- Lid over the autopilot bay, on top of a drone's pod. It comes off for service and carries one rod antenna.
- Datum: centre of the opening, x forward.
- Opening: 100 long, 112 wide. Around it a recess, 124.6 square with 14.3 corner radii, lies 1.55 under the pod's skin.
- The lid must continue that skin, which is 192 wide here, with its crown about 60 above the widest line.
- Foam gasket, 3 wide and 2 thick, to be squeezed to 1.4. It lies in a deeper step of the recess, right round the opening, whose floor is 2.9 under the skin.
- Four M3 inserts at x ±56, about 80 apart across the pod.
- Antenna: SMA bulkhead socket at x 28 on the centreline, 6.5 hole with a flat 2.7 from its centre, for a 4 thick wall.
- Suction of about 6 N at 90 km/h. Crop dust and damp.
- 60 a year.

The lid has to match a skin that curves both ways, so I cut it from the same form as the pod and sinter it in PA12. A bent sheet would follow only one curve.

It is 124 mm square with 14 mm corners, which leaves 0.3 mm all round in the recess. The wall is 1.5 mm, so it lies flush. Six newtons of suction is little for four screws; what they really do is hold the foam at its squeezed height. Their heads sit on shallow spot faces, 0.15 mm deep, because a flat head on a skin that bulges outward would bear only on the rim of its hole.

The antenna's socket needs a 4 mm wall, so a 14 mm boss thickens the lid there alone. Its D-shaped hole keeps the socket from turning while the nut is tightened.

The part in FreeCAD (millimetres):

```python
"""Hatch, in the drone's coordinates: the opening's centre is at x = -120, and z = 0 lies about 38 under the skin's crown there."""

import math
import FreeCAD as App
import Part
from FreeCAD import Vector

POD_ROWS = [(-338, 101, -68, -9, 2.0, 1.4, -23), (-322, 103, -74, -5, 2.0, 1.55, -23), (-286, 95, -85, 5, 2.0, 2.0, -22), (-225, 94, -99, 22, 2.1, 2.8, -21),
            (-150, 96, -104, 35, 2.2, 3.3, -21), (-80, 96, -104, 40, 2.2, 3.3, -22), (-20, 95, -102, 40, 2.2, 3.2, -24),
            (40, 92, -99, 38, 2.3, 3.0, -27), (100, 86, -92, 32, 2.3, 2.7, -30), (150, 78, -85, 22, 2.3, 2.5, -32),
            (200, 64, -76, 9, 2.2, 2.3, -33), (240, 46, -66, -5, 2.1, 2.1, -35), (262, 31, -58, -15, 2.0, 2.0, -36),
            (274, 18, -50, -23, 2.0, 2.0, -36), (280, 8, -43, -29, 2.0, 2.0, -36)]
POD_END = POD_ROWS[0][0]
NOSE_SEAM = 40
POD_WALL = 1.5
HATCH_X = -120
HATCH_SIZE = 124
HATCH_SCREW_X = 56
HATCH_SCREW_ANGLE = 66
HATCH_ANTENNA_X = -92
ANTENNA_HOLE = 6.5
ANTENNA_FLAT = 2.7
ANTENNA_WALL = 4


def blend(rows, at):
    """The row at a value of the first column, on curves that pass through all rows and never overshoot them."""
    rates = [[(v - u) / (b[0] - a[0]) for u, v in zip(a, b)] for a, b in zip(rows, rows[1:])]
    slopes = [rates[0], *([2 * p * q / (p + q) if p * q > 0 else 0 for p, q in zip(a, b)] for a, b in zip(rates, rates[1:])), rates[-1]]
    k = min(max(sum(row[0] <= at for row in rows) - 1, 0), len(rows) - 2)
    step = rows[k + 1][0] - rows[k][0]
    t = (at - rows[k][0]) / step
    return [(1 + 2 * t) * (1 - t) ** 2 * a + t * (1 - t) ** 2 * step * p + t * t * (3 - 2 * t) * b + t * t * (t - 1) * step * q
            for a, b, p, q in zip(rows[k], rows[k + 1], slopes[k], slopes[k + 1])]


def stations(rows, start, end, count):
    """Places from start to end, at even steps along the outline that the first two columns give."""
    fine = [start + (end - start) * k / 400 for k in range(401)]
    outline = [blend(rows, at)[:2] for at in fine]
    run = [0]
    for a, b in zip(outline, outline[1:]):
        run.append(run[-1] + math.dist(a, b))
    return [blend(list(zip(run, fine)), run[-1] * k / (count - 1))[1] for k in range(count)]


def pod_point(x, angle, inset=0.0):
    """A point of the pod's skin, or inset inside it; angle runs from the left side over the top."""
    ahead, behind = blend(POD_ROWS, x + 0.5), blend(POD_ROWS, x - 0.5)
    _, half, bottom, top, above, below, mid = blend(POD_ROWS, x)
    c, s = math.cos(math.radians(angle)), math.sin(math.radians(angle))
    column, high, power = (3, top - mid, above) if s >= 0 else (2, mid - bottom, below)
    half -= inset * math.hypot(1, ahead[1] - behind[1]) * max(1, 2 / below) ** 3  # keeps the wall where the tail's flanks run to an edge
    high -= inset * math.hypot(1, ahead[column] - behind[column])
    reach = (abs(c) ** power + abs(s) ** power) ** (-1 / power)
    return Vector(x, half * reach * c, mid + high * reach * s)


def pod_plane(x, angle):
    """The plane that touches the pod's skin there, with z outward."""
    along = pod_point(x + 1, angle) - pod_point(x - 1, angle)
    around = pod_point(x, angle + 1) - pod_point(x, angle - 1)
    return App.Placement(pod_point(x, angle), App.Rotation(Vector(0, 0, 1), around.cross(along)))


def pod_section(x, inset=0.0):
    points = [pod_point(x, 270 + 15 * k, inset) for k in range(24)]
    curve = Part.BSplineCurve()
    curve.interpolate(Points=points, PeriodicFlag=True, Parameters=[float(k) for k in range(25)])
    return Part.Wire([curve.toShape()])


def pod_form(start, end, inset=0.0):
    sections = [pod_section(x, inset) for x in stations(POD_ROWS, start, end, max(round((end - start) / 20), 3) + 3)]
    return Part.makeLoft(sections, True, False, False, 8)


def pod_top(x):
    return blend(POD_ROWS, x)[3]


HATCH_SCREWS = [pod_plane(HATCH_X + i * HATCH_SCREW_X, angle) for i in (1, -1) for angle in (HATCH_SCREW_ANGLE, 180 - HATCH_SCREW_ANGLE)]
SPOT = 0.15
HATCH_ANTENNA = App.Placement(Vector(HATCH_ANTENNA_X, 0, pod_top(HATCH_ANTENNA_X) + 1),
                              App.Rotation(Vector(0, 1, 0), -3) * App.Rotation(Vector(0, 0, 1), 180))


def antenna_hole(at):
    hole = Part.makeCylinder(ANTENNA_HOLE / 2, 10, Vector(0, 0, -9))
    flat = Part.makeBox(10, 5 - ANTENNA_FLAT, ANTENNA_WALL + 2, Vector(-5, ANTENNA_FLAT, -ANTENNA_WALL))
    return hole.cut(flat).transformed(at.toMatrix())


def hatch_prism(length, width, radius):
    prism = Part.makeBox(length, width, 50, Vector(HATCH_X - length / 2, -width / 2, 5))
    return prism.makeFillet(radius, [e for e in prism.Edges if e.BoundBox.ZLength > 1])


hatch = pod_form(POD_END, NOSE_SEAM).common(hatch_prism(HATCH_SIZE, HATCH_SIZE, 14))
hatch = hatch.cut(pod_form(HATCH_X - 80, HATCH_X + 80, POD_WALL))
boss = Part.makeCylinder(7, ANTENNA_WALL, Vector(0, 0, -ANTENNA_WALL))
hatch = hatch.fuse(boss.transformed(HATCH_ANTENNA.toMatrix())).removeSplitter()
hatch = hatch.cut(antenna_hole(HATCH_ANTENNA))
for at in HATCH_SCREWS:
    hatch = hatch.cut(Part.makeCylinder(3.2, 2, Vector(0, 0, -SPOT)).transformed(at.toMatrix()))
    hatch = hatch.cut(Part.makeCylinder(1.7, 6, Vector(0, 0, -SPOT - 3)).transformed(at.toMatrix()))

result = hatch
Part.show(result)
```
